A quadcopter frame carries each motor on a separate arm that the pilot replaces after a crash. Positions are from the craft's centre, x sideways and y lengthwise, in mm.

- Motor axis at (86, 72). The motor is 28 mm across, with four M3 screws from below on a circle of 16 to 19 mm, and its shaft end needs room at the centre.
- The root is clamped between flat plates by M3 screws at (10, 35) and (18.5, 26.5). The clamp ends 73.5 mm from the motor axis.
- The arm from the other side meets this one at x = 0.
- All four corners are needed, left and right, front and rear, from one spare part.
- Thrust is 15 N upward at the motor. Blows come at the outer end.
- Motor leads lie along the arm and may chafe, so it must not conduct.
- 4,000 a year.

One spare for four corners means a flat part with no top or bottom, so it is routed from sheet and both faces get the same 0.4 mm chamfer. Phenolic laminate insulates the motor leads.

The moment at the clamp is 15 x 73.5 = 1,100 N mm. A shank about 10.7 mm wide and 5 mm thick sees 25 MPa there, well below the sheet's strength near 100 MPa. It still rises about 2.4 mm at the motor, and 4 mm sheet would almost double that. The shank narrows to 8.8 mm outward as the moment falls.

Four radial slots take every screw circle from 16 to 19 mm, with about 2 mm of sheet left outside them. The tip runs 25.7 mm past the motor axis, nearly 12 mm beyond the motor's rim, so it meets an obstacle before the motor does. A window lightens it. The root spreads round both screws and ends in a flat, 0.05 mm short of the centre line, which butts on the opposite arm.

CAD program (build123d, mm):

```python
"""Arm, along its own x: the origin is on the motor axis, and the root lies toward -x."""

from build123d import *

ARM_T = 5
ARM_CHAMFER = 0.4
ARM_INSIDE_R = 1.1
M3_CLEAR = 3.2
INNER_SCREW = (10, 35)
OUTER_SCREW = (18.5, 26.5)
MOTOR_X, MOTOR_Y = 86, 72
ARM_SWEEP = 30.5
MOTOR_BORE = 7.2
MOTOR_CIRCLES = (16, 19)  # standard 16 x 19 motor pattern, M3
ARM_TIP = (27.2, 0, 2.8)
ARM_PAD = [(19.8, 6.4, 22), (10.4, 8.3, 2), (7.9, 10.7, 1.5), (3.7, 9.9, 1.5), (1.9, 7.7, 1.5),
           (-1.9, 7.7, 1.5), (-3.7, 9.9, 1.5), (-8.1, 10.7, 1.5), (-13.6, 4.3, 11)]
ARM_WINDOW = [(8.5, 0, ARM_INSIDE_R), (12.9, 3.6, 1.5), (20.8, 0, ARM_INSIDE_R), (12.9, -3.6, 1.5)]
ROOT_GAP = 0.05  # from the centre line, where left and right roots butt
ROOT_FRONT = [(5, 29.8, 4), (17.3, 20.6, 4), (23, 24, 4)]  # from the craft's centre, as are the root's other corners
ROOT_BACK = [(9.5, 40.4, 4), (3, 35.3, 4)]
ROOT_BUTT = (29.8, 35.3)
ROOT_SHANK = [(22.6, 28.4, 2), (16.2, 37.2, 2)]


def outline(corners):
    """A face with rounded corners."""
    with BuildSketch(mode=Mode.PRIVATE) as sketch:
        with BuildLine():
            FilletPolyline([c[:2] for c in corners], radius=[c[2] for c in corners], close=True)
        make_face()
    face = sketch.face()
    return face if face.normal_at().Z > 0 else -face


def flipped(corners, sx=1, sy=1):
    return [(sx * x, sy * y, r) for x, y, r in corners]


def on_arm(x, y, *radius):
    """A point of the body, seen from the rear left arm."""
    point = Vector(x - MOTOR_X, y - MOTOR_Y).rotate(Axis.Z, -ARM_SWEEP)
    return (point.X, point.Y, *radius)


ARM_HOLES = [on_arm(*INNER_SCREW), on_arm(*OUTER_SCREW)]


def arm_sketch():
    root = [ROOT_SHANK[1], *ROOT_BACK, (ROOT_GAP, ROOT_BUTT[1], 0.6), (ROOT_GAP, ROOT_BUTT[0], 0.6), *ROOT_FRONT, ROOT_SHANK[0]]
    with BuildSketch() as sketch:
        add(outline([ARM_TIP, *ARM_PAD, *[on_arm(*c) for c in root], *flipped(ARM_PAD[::-1], sy=-1)]))
        add(outline(ARM_WINDOW), mode=Mode.SUBTRACT)
        Circle(MOTOR_BORE / 2, mode=Mode.SUBTRACT)
        with PolarLocations(sum(MOTOR_CIRCLES) / 4, 4, start_angle=45):
            SlotCenterToCenter((MOTOR_CIRCLES[1] - MOTOR_CIRCLES[0]) / 2, M3_CLEAR, mode=Mode.SUBTRACT)
    return sketch.sketch


with BuildPart() as arm:
    extrude(arm_sketch(), ARM_T, dir=(0, 0, 1))
    faces = arm.faces().sort_by(Axis.Z)
    chamfer(faces[0].outer_wire().edges() + faces[-1].outer_wire().edges(), ARM_CHAMFER)
    with Locations(ARM_HOLES):
        Hole(M3_CLEAR / 2)

result = arm.part
```
